A mesh guard of about 47 kg hangs between two posts of a palletizer on six of these parts, three at each end. The guard's end upright, a 40 mm square tube, faces the post across a 6 mm gap, and the post has a captive M6 nut 30 mm inward from the upright's inner face. The guard must come off with one spanner for service, and 2,400 parts are needed a year for indoor use.

With 47 kg on six fixings, each carries about 80 N. Strength is therefore no issue, and the part can be a plain flat plate.

I cut it by laser from 4 mm S235, which leaves 2 mm free between plate and post at each end. A 6 mm plate would fill the gap between post and upright exactly, and with both gaps filled, the guard would have no play at all between the posts: a little extra length or a coat of paint, and it would jam on its way in or out. Slotted shims, 2 mm thick at nominal size, are slipped in behind the plate at each bolt before it is tightened, so that the bolt clamps the plate flat without bending it. For service the bolts are loosened, the shims drawn out and the bolts removed, all with the one spanner. The plate measures 85 × 50 mm: 30 mm of it lies against the upright for welding, and 25 mm runs on past the bolt. It stops 10 mm short of the upright's outer edge, where a weld can run along its end.

The M6 hole is 7.5 mm wide. A long welded guard never matches three nuts on each post exactly, and that clearance takes up the difference.

The model, in FreeCAD:

```python
"""Guard tab."""

import FreeCAD as App
import Part
from FreeCAD import Vector

WIDE = {5: 6.5, 6: 7.5, 8: 10.5, 10: 12.5, 12: 14.5, 16: 19}  # where weldments and folded sheets meet
TAB = 6  # the gap between post and upright
SHIM = 2  # left free at the post, so that the guard goes in and out; slotted shims fill it at the bolts
OUTER_Y = 1150
TAB_Y = 1080


def pierce(shape, d, points):
    holes = [Part.makeCylinder(d / 2, TAB, Vector(x, y, 0)).translated(Vector(0, 0, SHIM / 2)) for x, y in points]
    return shape.cut(holes)


def oblong(x0, x1, y0, y1, r=3):
    box = Part.makeBox(x1 - x0, y1 - y0, TAB - SHIM, Vector(x0, y0, SHIM))  # the post's face is at z = 0
    corners = [e for e in box.Edges if abs(e.Vertexes[0].Z - e.Vertexes[1].Z) > 0.001]
    return box.makeFillet(r, corners)


p = oblong(-25, OUTER_Y - TAB_Y - 10, -25, 25)
p = pierce(p, WIDE[6], [(0, 0)])

result = p
Part.show(result)
```
